Behind a window in our vehicle's rear cover sits an insulating block with the charging contacts. Water that gets in at the window must not run past the block into the vehicle. We need a seal between cover and block.

All sizes are centred on the window's axis:
- The block's flat face is 68 x 46 mm, with a recess of 44 x 36 mm for the contacts.
- A collar round the window faces it. Its flat end is 57 x 45 mm outside and about 52 x 40 mm inside, with outer corners of 7.5 mm.
- With the cover on, 2 mm remain between the two faces.

The cover comes off straight backward at every battery change, and goes back on without adjustment. Indoor use, IP54, -20 to 50 °C; 1,000 a year. The dock's probes must reach the contacts freely.

The faces meet square on and part again at each service, so the seal only has to be squeezed, never slid. Soft closed-cell EPDM foam 3 mm thick closes the 2 mm gap with a third of its height in hand. That evens out small errors in the cover's seat without pushing the cover away. Open-cell foam won't do: squeezed by only a third, it soaks up water and lets it through.

The frame is 60 x 46 mm outside and 50 x 36 mm inside, a band 5 mm wide. It lies under the whole end of the collar, which is only 2.5 mm wide, and still covers it if the seal is stuck on a little off centre: 0.5 mm up or down, 1 mm sideways. Above and below, the inner edge is level with the block's recess, so the foam doesn't hang over the contacts.

It is cut from self-adhesive sheet with a steel-rule die. It sticks to the collar and comes away with the cover, so the block's face stays clean.

The model, in CadQuery:

```python
"""Charge seal."""

import cadquery as cq

FOAM_T = 3
CHARGE_WINDOW = (52, 40)
CHARGE_BLOCK = (68, 46, 21)
CHARGE_CUP = (44, 36, 5)

seal = (
    cq.Workplane("XY")
    .rect(CHARGE_WINDOW[0] + 8, CHARGE_BLOCK[1])
    .extrude(FOAM_T)
    .edges("|Z")
    .fillet(8)
)
opening = (
    cq.Workplane("XY")
    .rect(CHARGE_WINDOW[0] - 2, CHARGE_CUP[1])
    .extrude(FOAM_T)
    .edges("|Z")
    .fillet(4)
)

result = seal.cut(opening)
```
